A latch lever 8 mm thick, swinging 10 degrees each way, must return to a firm middle position; one sprung plunger on each side pushes it there, and 6,000 a year are needed. Distances are from the lever's middle plane: the plunger slides in an 8.5 mm bore that ends at 12.5 mm in the 118 degree cone of its drill, a 5.2 mm hole leads on to the lever, and the outer end of the spring rests at 36 mm. That spring is 8 mm outside and 5.6 inside, must be 21 mm long with the lever centred, and then pushes with 44 N, rising by 7.3 N for each millimetre; the point of contact is 29 mm from the lever's pivot, and the plunger is worked at every change of height, without regular greasing.

If two springs simply pushed against each other, the lever would float about its middle. Here each plunger stops on a shoulder just as its nose touches the lever, 4 mm from the middle plane. To leave the middle, the hand must overcome one spring's whole 44 N.

The part is round and small, so it is turned from free-cutting steel and case-hardened to resist wear at nose and shoulder.

The shoulder has the same 118 degree cone as the bore's end, so the bore needs no flat-bottomed second cut. The nose is 5 mm across and the body 8.3, each with 0.2 mm of play. Behind the body, a 5.4 mm spigot 4 mm long keeps the spring central.

The nose's end slopes back at about 13 degrees round a 1.5 mm flat. That is more than the lever's 10, so the lever never bears on the nose's rim. At full swing the plunger has moved 5.3 mm and the force is (6 + 5.3) x 7.3 = 82 N.

The model, in FreeCAD:

```python
"""Plunger. Its shoulder stops it at the lever's middle position, so that one spring's whole preload must be overcome to leave it."""

import FreeCAD as App
import Part
from FreeCAD import Vector

LEVER_T = 8
PLUNGER_NOSE = 5
PLUNGER_BORE = 8.5
PLUNGER_SEAT = 12.5
PLUNGER_BACK = 15


def plunger_seat(r):
    """The drill's cone at the end of the plunger's bore."""
    return r, PLUNGER_SEAT - 0.6 * (PLUNGER_BORE / 2 - r)


PLUNGER_PROFILE = [(0.75, LEVER_T / 2), (PLUNGER_NOSE / 2, LEVER_T / 2 + 0.4), plunger_seat(PLUNGER_NOSE / 2), plunger_seat(PLUNGER_BORE / 2 - 0.1),
                   (PLUNGER_BORE / 2 - 0.1, PLUNGER_BACK), (2.7, PLUNGER_BACK), (2.7, PLUNGER_BACK + 4)]


def make_turned(*corners):
    """Revolves (r, z) corners about Z."""
    corners = [(0, corners[0][1]), *corners, (0, corners[-1][1])]
    points = [Vector(r, 0, z) for r, z in corners]
    section = Part.Face(Part.makePolygon(points + points[:1]))
    return section.revolve(Vector(0, 0, 0), Vector(0, 0, 1), 360)


result = make_turned(*PLUNGER_PROFILE)
Part.show(result)
```
